Inside a tool's plastic handle, the mains cord has to be held so that a 100 N tug never reaches its terminals. Your part presses it down.

The cord has a rubber jacket, 7.5 mm in diameter, and lies on a narrow rib. On each side of it stands a boss for a 2.9 mm tapping screw with a 5.5 mm head. Taking the cord's centre line as zero, the screws are 8 mm to either side. The bosses end 6 mm above the rib, which squeezes the jacket by a fifth once your part lies on them.

The handle is dry inside. The cord gets renewed now and then, so the part must come off and go back. One per tool, 1,000 tools a year.

Because the bosses already set the squeeze, a flat strap is enough: screwed down until it touches them, it gives the same 6 mm gap every time, however hard the screws are turned.

I cut it by laser from 1.2 mm DC01 and zinc plate it. Steel doesn't creep under the jacket's steady pressure as a plastic strap would, so the grip lasts. There is nothing to bend.

The strap is 24 mm long and 8 mm wide, with two 3.4 mm holes 16 mm apart. The width covers the 5.5 mm screw heads and leaves 2.3 mm of metal round each hole. The ends are full rounds about the holes, so no corner can cut a wire beside it. Both faces are alike, and it can't be fitted the wrong way round.

CAD program (CadQuery, mm):

```python
"""Cord clamp."""

import cadquery as cq

CLEAR = {3: 3.4, 4: 4.5, 5: 5.5, 6: 6.6}
T = 1.2
CLAMP_SPAN = 16

clamp = (
    cq.Workplane("XY")
    .slot2D(CLAMP_SPAN + 8, 8, 90)
    .extrude(T)
    .faces(">Z")
    .workplane(origin=(0, 0, T))
    .pushPoints([(0, -CLAMP_SPAN / 2), (0, CLAMP_SPAN / 2)])
    .hole(CLEAR[3])
)

result = clamp
```
